Housing for the sensors on the back of a rescue robot's gripper. It stands on a flat plate. Lengths run forward from the hand's datum; the wrist barrel reaches 29 mm.

- Facing forward: camera (16 mm square, 18 deep, 12 mm lens), thermal array (12 square, 10 deep, 8 mm lens), lamp (12 square, 8 deep, 10 mm lens). Each lens stands 3 mm out of its body.
- Open to the air: CO2 sensor 20 x 32 x 9 mm, speaker with microphone 20 x 30 x 6 mm. Each has two M3 threads in its top, 12 mm either side of the middle: the sensor's at 44 mm, the speaker's at 76 mm.
- Circuit board on the plate: 44 x 44 mm, centred at 59 mm, 8 mm high with its plugs.
- One 4 mm cable arrives from the side at 56.5 mm.
- The plate offers fixing points at 49 and 70 mm, 27 mm either side of the middle.
- Carried at the end of a long arm, and bumped against rubble.
- Two a year.

At the end of an arm the housing should weigh little, and two a year don't pay for a mould. It is a PA12 print with 2 mm walls, 4 mm at the front: a box open below, 70 x 64 x 22 mm, which the plate closes.

The height comes from the stack. Under the roof, 20 mm are free; the 9 mm gas sensor hangs from it and leaves 3 mm above the 8 mm board. The length lets the camera sit in front of the board with 1 mm between them. The back wall starts at 34 mm, clear of the wrist.

Three round holes in the front fit the lenses. These reach 3 mm ahead of their bodies, so through a 2 mm wall they would stand 1 mm proud and rubble would strike them first. The front wall is therefore 4 mm thick, which sets the lenses 1 mm back and adds about 2 g. Seven slanting 2 mm slots in the roof serve both gas sensor and speaker, and keep larger grit out.

Four 8 mm posts carry the screws' clamping force straight down to the plate, so the thin roof isn't bent. Rounded corners and a chamfered top edge slide off rubble. The cable has a 6 mm hole low in the side.

CAD program (build123d, mm):

```python
"""Search head: x runs forward from the hand's datum, z up from the plate. AFT and LEFT are the robot's names; on the hand they point forward and right."""

from build123d import *

UP = (0, 0, 1)
AFT = (1, 0, 0)
LEFT = (0, -1, 0)
HANGING = (Align.CENTER, Align.CENTER, Align.MAX)
STANDING = (Align.CENTER, Align.CENTER, Align.MIN)


def grid(xs, ys):
    return [(x, y) for x in xs for y in ys]


def both(*values):
    return [s * v for v in values for s in (-1, 1)]


def on(points, z):
    return [(x, y, z) for x, y in points]


CLEARANCE = {3: 3.4, 4: 4.5, 5: 5.5, 6: 6.6, 8: 9}
GRIP_PLATE_SCREWS = grid((49, 70), both(27))
HEAD_X, HEAD_W, HEAD_H, HEAD_WALL, HEAD_LEAD_Z = (34, 104), 64, 22, 2, 5.6
HEAD_FRONT = 4  # the front wall; the lenses reach 3 into it and so lie 1 back
HEAD_EYES = {"Head camera": (0, 16, 18, 12), "Thermal camera": (19, 12, 10, 8), "Head lamp": (-19, 12, 8, 10)}  # y, size, length, lens
HEAD_BOARD_X = 59
HEAD_SOCKETS = {"arm": (-2.5, -18.5), "Head camera": (14, 0), "Thermal camera": (7.5, 18.5), "Speaker": (-6, 18.5), "CO2 sensor": (8, -18.5), "Head lamp": (17, -9)}


def drill(points, normal, d, depth):
    with Locations(*[Plane(p, z_dir=normal) for p in points]):
        Cylinder(d / 2, depth, align=HANGING, mode=Mode.SUBTRACT)


def clear(points, normal, m, depth):
    drill(points, normal, CLEARANCE[m], depth)


def disc(d, z0, z1, at=(0, 0), mode=Mode.ADD):
    with Locations((*at, z0)):
        Cylinder(d / 2, z1 - z0, align=STANDING, mode=mode)


def window(xs, ys, radius, mode=Mode.SUBTRACT):
    with Locations((sum(xs) / 2, sum(ys) / 2)):
        RectangleRounded(abs(xs[1] - xs[0]), abs(ys[1] - ys[0]), radius, mode=mode)


GRILLE_SCREWS = {"CO2 sensor": grid([44], both(12)), "Speaker": grid([76], both(12))}
HEAD_ROOF, HEAD_LEAD_X = HEAD_H - HEAD_WALL, HEAD_BOARD_X + HEAD_SOCKETS["arm"][0]

with BuildPart() as head:
    with BuildSketch():
        window(HEAD_X, both(HEAD_W / 2), 4, Mode.ADD)
    extrude(amount=HEAD_H)
    chamfer(head.edges().group_by(Axis.Z)[-1], 1.5)
    with BuildSketch():
        window((HEAD_X[0] + HEAD_WALL, HEAD_X[1] - HEAD_FRONT), both(HEAD_W / 2 - HEAD_WALL), 2, Mode.ADD)
    extrude(amount=HEAD_ROOF, mode=Mode.SUBTRACT)
    for at in GRIP_PLATE_SCREWS:
        disc(8, 0, HEAD_ROOF, at)
    clear(on(GRIP_PLATE_SCREWS, HEAD_H), UP, 3, HEAD_H)
    drill(on(GRIP_PLATE_SCREWS, HEAD_H), UP, 6, 2)
    for y, size, length, lens in HEAD_EYES.values():
        drill([(HEAD_X[1], y, HEAD_ROOF - size / 2)], AFT, lens + 0.4, HEAD_FRONT)
    with BuildSketch(Plane.XY.offset(HEAD_ROOF)):
        with Locations(Pos(60, 0) * Rot(0, 0, 45)):
            for k in range(-3, 4):
                with Locations((4 * k, 0)):
                    SlotOverall(32 - 7 * abs(k), 2, rotation=90)  # grille over the speaker and the gas sensor
    extrude(amount=HEAD_WALL, mode=Mode.SUBTRACT)
    clear(on(sum(GRILLE_SCREWS.values(), []), HEAD_H), UP, 3, HEAD_WALL)
    drill([(HEAD_LEAD_X, -HEAD_W / 2, HEAD_LEAD_Z)], LEFT, 6, HEAD_WALL)

result = head.part
```
